- A ring that finishes a robot's wrist and backs up the thin-walled neck of the hand inside it.
- Datum: the wrist's axis, and the shoulder of the hand on which the ring stands.
- The hand's neck is 36 mm across and 24 mm long.
- Two M3 cap screws, 22 long, cross the axis 7 and 17 mm above the datum. They pass through ring and neck into a metal spar whose near face is 3 mm from the axis.
- The forearm's cover, 44 mm wide, begins 26 mm above the datum.
- The ring turns with hand and forearm; nothing rubs on it.
- It is in plain sight and gets knocked in a classroom.
- 100 are needed a year.

The ring must slip over a 36 mm neck and look like the end of the forearm. I sinter it from PA12 and paint it, so that it matches painted covers beside it.

The bore is 36.5 mm, which leaves 0.25 mm all round. The outside is 43 mm, just under the cover's 44. At 24 mm long it covers the neck completely and stops 2 mm short of the cover.

Both screw holes are on one side. Each has a flat seat 6.4 mm across, 19.5 mm from the axis, which leaves 1.25 mm of ring under the head. From there a 22 mm screw reaches 2.5 mm past the axis, so it has 5.5 mm of thread in the spar. The heads stand 1 mm proud; sinking them fully would leave a floor of only 0.25 mm.

The outer edges have 1 mm chamfers, and a groove 0.7 mm deep runs round near the lower end.

The part in CadQuery (millimetres):

```python
"""Wrist cuff."""

import cadquery as cq

FOREARM = 245
CLEAR = {2: 2.4, 3: 3.4, 4: 4.5, 5: 5.5}
WRIST_SCREWS = (-228, -238)
CUFF_L = 24
CUFF_D = 43
PALM_NECK_D = 36

CUFF_SEATS = [(0, FOREARM + z) for z in WRIST_SCREWS]

r = CUFF_D / 2
bore = PALM_NECK_D / 2 + 0.25

result = (
    cq.Workplane("XZ")
    .polyline(
        [
            (bore, 0),
            (r - 1, 0),
            (r, 1),
            (r, 2),
            (r - 0.7, 2.7),
            (r, 3.4),
            (r, CUFF_L - 1),
            (r - 1, CUFF_L),
            (bore + 0.4, CUFF_L),
            (bore, CUFF_L - 0.4),
        ]
    )
    .close()
    .revolve(360, (0, 0, 0), (0, 1, 0))
    .copyWorkplane(cq.Workplane("YZ", origin=(r + 2, 0, 0)))
    .pushPoints(CUFF_SEATS)
    .cboreHole(CLEAR[3], 6.4, 4, depth=8)
)
```
